- A soft cover with two uses: on three idle rollers that press film or slides, and on one fixed post that stops a cutter's lever.
- Roller: a bronze core 10 mm in diameter and 27.6 mm long, between cheeks 28 mm apart. The arm behind it leaves 23 mm from the core's axis.
- Post: steel, 10 mm in diameter, 26 mm long.
- The film is 24 mm wide and must be pressed over its whole width, with up to 9 N.
- A slide's edge, 1 mm high, passes under one of the rollers.
- The lever is brought back against the post by its return spring, once every 3 s.
- Always wet with xylene, or in its vapour.
- Four to a machine, 600 a year.

Xylene rules out most rubbers, since it swells them. Fluoroelastomer bears it, so the sleeve is cut from FKM tube.

Both uses have a 10 mm seat, and one size can serve both. That makes a single spare for the technician's drawer. A bore of 10.04 mm would leave a thin gap for glue, but extruded tube holds its bore only to about 0.4 mm either way, and a wide one would sit up to 0.44 mm loose. So the tube has a bore of 9.5 mm and a wall of 2 mm: it is stretched over the glue and always grips. On its seat the outside is then 14 mm, from 13.5 mm when loose, with a wall of 2 mm, soft enough to press evenly and to take a slide's edge or the lever's blow.

A sleeve only as long as the film is wide, 24 mm, wouldn't always press the whole width: the core can shift 0.2 mm either way between the cheeks, and the film 0.4 mm in its lane, so up to 0.6 mm of an edge could go unpressed. At 25.5 mm the sleeve reaches 0.75 mm past each edge of the film, which covers that and the arm's own play of 0.15 mm. The 9 N bear on the film's 24 mm alone, and spread to about 0.38 N per millimetre. It also stays clear of the cheeks, and leaves 0.25 mm at each end of the post. With square ends and no other feature, it needs only two cuts, made once it is on its seat, since stretching shortens it.

The model, in build123d, shows the sleeve stretched on its seat and cut: 25.5 mm long, with a 10 mm bore and a 14 mm outside.

```python
"""Roller sleeve."""

from build123d import *

# On its seat; the loose tube has a bore of 9.5 and a wall of 2
SLEEVE_L = 25.5  # the film's 24, and 0.75 past each edge
PINCH_D = 14
CORE_D = 10


def outline(points, plane=Plane.XY, radius=0):
    """A polygon; a third number rounds that corner, and radius rounds the others."""
    with BuildSketch(plane) as sketch:
        corners = [p[:2] for p in points]
        turn = sum(a[0] * b[1] - a[1] * b[0] for a, b in zip(corners, corners[1:] + corners[:1]))
        Polygon(*(corners if turn > 0 else corners[::-1]), align=None)
        for x, y, r in ((*p, radius)[:3] for p in points):
            if r:
                fillet(sketch.vertices().sort_by_distance((x, y, 0))[0], r)
    return sketch.sketch


def turned(start, outside, inside=None, edge=0.3):
    """Half the section of a turned piece. Steps are (diameter, z at which it ends); outer corners are chamfered."""
    def side(steps):
        return [p for (d, end), begin in zip(steps, [start, *(s[1] for s in steps)]) for p in (Vector(d / 2, begin), Vector(d / 2, end))]

    corners, points = side(outside) + side(inside or [(0, outside[-1][1])])[::-1], []
    for a, p, b in zip(corners[-1:] + corners, corners, corners[1:] + corners[:1]):
        if edge and p.X and (p - a).cross(b - p).Z > 0 and min((p - a).length, (b - p).length) > 2.2 * edge:
            points += [p + (a - p).normalized() * edge, p + (b - p).normalized() * edge]
        else:
            points.append(p)
    return outline([(p.X, p.Y) for p in points], Plane.XZ)


with BuildPart() as part:
    revolve(turned(0, [(PINCH_D, SLEEVE_L)], [(CORE_D, SLEEVE_L)], 0), Axis.Z)

result = part.part
```
